This is the floor of a round carrier for forty 12 x 75 mm round-bottomed tubes, standing on an 86 mm radius. Each machine gets three carriers, so 450 floors a year.

Datum: its flat top face and the axis. A drum, 150 mm across, stands on that face. Four hollow posts at 56 mm radius, at 45 degrees to the pin below, end 10.1 mm above it; thread-forming 2.9 mm screws come down through them as far as 2.6 mm above the face.

From below it drops onto a turntable with a 24 mm nose and a 4 mm pin 27 mm off the axis. It also stacks on another carrier's top, which has the same nose and pin but with 1.2 mm fillets at their feet. Nothing else comes within 105 mm of the axis. Tubes must not touch what lies below. Mild disinfectant is used.

With 40 tube seats in each of 450 pieces a year, drilling makes no sense; I mould it in ABS, in a tool that simply opens and shuts.

It is a disc 188 mm across and 2.5 mm thick. Each tube stands in a 7 mm hole, which centres its round end and lets it sink by only 1.1 mm, so it stays above the underside. Between the seats 6.5 mm of plastic is left.

Four tapered bosses, 6.5 mm at the foot and 10 mm high, meet the posts with 0.1 mm of gap and have cored holes for the screws. A 0.8 mm fillet at their foot spreads the screws' pull.

The centre hole is 24.4 mm and the pin's hole 4.4 mm, so the carrier drops on by hand. Both have 1.2 mm chamfers underneath, which clear the fillets when carriers are stacked; with sharp holes the upper one would ride on them.

CAD program (CadQuery, mm):

```python
"""Carousel base. Origin on the axis, in the underside; the top face, from which the brief measures, lies at z = 2.5."""

import math
import cadquery as cq

DRAFT = 0.55
NOSE_D = 24
KEY_AT = (27, 0, 0)
CAROUSEL_D = 188
CAROUSEL_WALL = 2.5
TUBES = 40
TUBE_R = 86
TUBE_SEAT = 7
POSTS_R = 56
BOSS_H = 10
ROOT_R = 0.8
MOUTH = 1.2


def drafted(places, d, height, draft=1):
    """Drafted bosses or cores, d across at their places, that narrow over their height, upward or downward."""
    tip_r = d / 2 - abs(height) * math.tan(math.radians(draft))
    cone = cq.Solid.makeCone(d / 2, tip_r, abs(height), dir=cq.Vector(0, 0, math.copysign(1, height)))
    return places.eachpoint(lambda loc: cone.moved(loc), useLocalCoordinates=True)


def posts(z):
    return cq.Workplane("XY", origin=(0, 0, z)).polarArray(POSTS_R, 45, 360, 4)


def chamfered(body, point, d):
    """Through hole of a moulding, with a chamfer at its mouth in the underside."""
    return (
        body.faces("<Z")
        .workplane(origin=(0, 0, 0))
        .pushPoints([point])
        .cskHole(d, d + 2 * MOUTH, 90)
    )


w = CAROUSEL_WALL
base = (
    drafted(cq.Workplane("XY"), CAROUSEL_D, w)
    .union(drafted(posts(w), 6.5, BOSS_H))
    # the roots of the posts: the smallest circles but for their tips
    .edges(cq.selectors.RadiusNthSelector(1))
    .fillet(ROOT_R)
    .cut(drafted(posts(w + BOSS_H), 2.4, -BOSS_H, DRAFT))
    .faces("<Z")
    .workplane(origin=(0, 0, 0))
    .polarArray(TUBE_R, 0, 360, TUBES)
    .hole(TUBE_SEAT)
)
base = chamfered(base, (0, 0, 0), NOSE_D + 0.4)
base = chamfered(base, KEY_AT, 4.4)

result = base
```
